- Holds a motor controller and its braking resistor inside a lift column, and spreads their heat. Datum: the column's axis, at the underside of a steel top plate, z up.
- Top plate: M3 screws come down through it at x = -18, 0 and 18, y = 45 mm.
- Behind: an aluminium wall at y = 58.5 mm, with 66 mm free between its corner ribs.
- Controller board: back face at y = 51 mm, six M3 screws at x = ±24, z = -16, -97 and -178 mm. A soft thermal pad, 40 x 32 mm, fills a 3 mm gap behind it.
- Resistor: M3 screws at (19.85, -201.8) and (-19.85, -223.2) mm in x and z. It takes 57 W for 9 s at each lowering, with up to 13 lowerings in 4 minutes and then 16 minutes of rest.
- Lowest point: z = -240 mm.
- 1,000 a year.

Heat and a flat back suggest aluminium sheet. 5052 bends well, so one laser-cut strip with a single bend does the job: a short flange under the top plate and a leg 230 mm long.

The board's back at y = 51 and the 3 mm pad gap put the leg's front at y = 54. A 3 mm sheet then ends at y = 57, 1.5 mm clear of the wall. That thickness also gives an M3 thread six turns, so flange and resistor holes are tapped straight into it. The leg is 60 mm wide, 3 mm clear of each rib.

One lowering brings 57 W x 9 s = 513 J. The bracket weighs about 116 g and would warm by some 5 K if it kept all of it. Thirteen lowerings bring 6.7 kJ, which would make 64 K. The 1.5 mm of air behind the leg passes only some 0.24 W/K to the wall, so about 50 K remain after the 4 minutes as a mean over the bracket, without the controller's own heat. The lower end gets about twice as warm, because the resistor's mean 28 W take some 11 K for each 10 mm that they climb in the strip. The board's temperature must be measured at that duty. If it runs too hot, a soft thermal pad of 3 W/mK, 50 x 30 mm and faced with a slippery film, must fill the gap between leg and wall behind the resistor. It would pass some 2 W/K, so that 28 W take only 14 K.

Six 4.2 mm holes take press-in standoffs for the board. The inner bend radius is 3 mm, equal to the sheet. Half a degree of error in the bend, which is usual, moves the leg's lower end by 2 mm, more than its 1.5 mm from the wall. So each bracket must be set on a gauge until that end lies between square and 1 mm forward of it.

The part in OpenSCAD (millimetres):

```openscad
// Controller bracket.

$fn = 96;
eps = 0.01;

M3 = 3;
BRACKET_SCREWS = [for (x = [-18, 0, 18]) [x, 45]];
BRACKET_T = 3;
BRACKET_R = 3;
BRACKET_W = 60;
BRACKET_L = 230;
BRACKET_Y = [39.5, 57];
CONTROLLER_L = 174;
CONTROLLER_TOP = -10;
CONTROLLER_SCREWS = [for (y = [6, 87, 168], x = [-24, 24]) [x, y]];
CONTROLLER_HOLE_D = 4.2;
RESISTOR_W = 29;
RESISTOR_SCREWS = [[19.85, 10.7], [-19.85, -10.7]];
RESISTOR_Z = RESISTOR_W / 2 + 3 - BRACKET_L;

tip = BRACKET_Y[0];
back = BRACKET_Y[1];

function arc(centre, r, from, to, steps = $fn / 4) =
    [for (i = [0:steps]) let (a = from + (to - from) * i / steps)
        centre + r * [cos(a), sin(a)]];

module section() {
    bend = [back - BRACKET_T - BRACKET_R, -BRACKET_T - BRACKET_R];
    polygon(concat(
        [[tip, 0]],
        arc(bend, BRACKET_R + BRACKET_T, 90, 0),
        [[back, -BRACKET_L], [back - BRACKET_T, -BRACKET_L]],
        arc(bend, BRACKET_R, 0, 90),
        [[tip, -BRACKET_T]]
    ));
}

// Through the sheet, down from its outer face at z = 0
module hole(d) {
    translate([0, 0, -BRACKET_T - eps])
        cylinder(d = d, h = BRACKET_T + 2 * eps);
}

module back_hole(x, z, d) {
    translate([x, back, z])
        rotate([-90, 0, 0])
            hole(d);
}

difference() {
    rotate([90, 0, 90])
        linear_extrude(height = BRACKET_W, center = true)
            section();

    for (p = BRACKET_SCREWS)
        translate([p[0], p[1], 0])
            hole(M3);

    for (p = CONTROLLER_SCREWS)
        back_hole(p[0], CONTROLLER_TOP - CONTROLLER_L + p[1], CONTROLLER_HOLE_D);

    for (p = RESISTOR_SCREWS)
        back_hole(p[0], RESISTOR_Z + p[1], M3);
}
```
